A 22-tooth AT5 pulley turns at up to 1091 rpm and needs a guide at each end to keep its 35 mm wide belt from walking off. The teeth are 36 mm long and 33.8 mm across their tips; the belt's back runs at 36.8 mm diameter. Each end of the aluminium pulley has a 28 mm spigot that stands 2 mm out from the teeth. The housing's walls lie 2.5 mm from the ends of the teeth and 22 mm from the axis. Its floor lies 27 mm below the axis and meets the walls beside the teeth in 8.5 mm radii. The only load is the belt's light sideways drift, in dry air. 1000 are needed a year.

Only 2.5 mm lies between teeth and housing, which rules out a thick ring with screws. I use 1 mm DC01 sheet, laser-cut to a disc, pressed to shape and zinc plated.

The hole is 28.25 mm, an easy fit on the spigot. With 1 mm of sheet in place, another 1 mm of spigot stands out, enough to stake over the flange.

The outside is 40 mm, so the rim stands 1.6 mm above the belt's back and 2 mm clear of the housing. The outer 2.5 mm flares away from the belt at 15 degrees. A belt that drifts meets a slope instead of a sharp edge. With the flare, the flange takes 1.7 mm of the room beside the teeth and leaves 0.8 mm free. At the bottom, where the housing's corners round in, 0.65 mm is left.

The model, in CadQuery:

```python
"""Main flange."""

import math
import cadquery as cq

FLANGE_T = 1
FLANGE_PLAY = 0.25
FLARE_ANGLE, FLARE_W, FLARE_R = 15, 2.5, 2  # every flange leads the belt in over its rim (ISO 5294)
MAIN_SPIGOT = 28
MAIN_FLANGE = 40

outside = MAIN_FLANGE
inside = MAIN_SPIGOT + FLANGE_PLAY

flare, knee, rim = math.radians(FLARE_ANGLE), outside / 2 - FLARE_W, outside / 2
rise = (rim - knee) * math.tan(flare)

# Both sides of the pressed flange bend about one centre, at (bend, bend_r)
bend_r = FLARE_R + FLANGE_T
bend = knee - bend_r * math.tan(flare / 2)

result = (
    cq.Workplane("XZ")
    .moveTo(inside / 2, 0)
    .lineTo(bend, 0)
    .tangentArcPoint(
        (bend + bend_r * math.sin(flare), bend_r - bend_r * math.cos(flare)), relative=False
    )
    .lineTo(rim, rise)
    .lineTo(rim, rise + FLANGE_T / math.cos(flare))
    .lineTo(bend + FLARE_R * math.sin(flare), bend_r - FLARE_R * math.cos(flare))
    .tangentArcPoint((bend, FLANGE_T), relative=False)
    .lineTo(inside / 2, FLANGE_T)
    .close()
    .revolve(360, (0, 0), (0, 1))
)
```
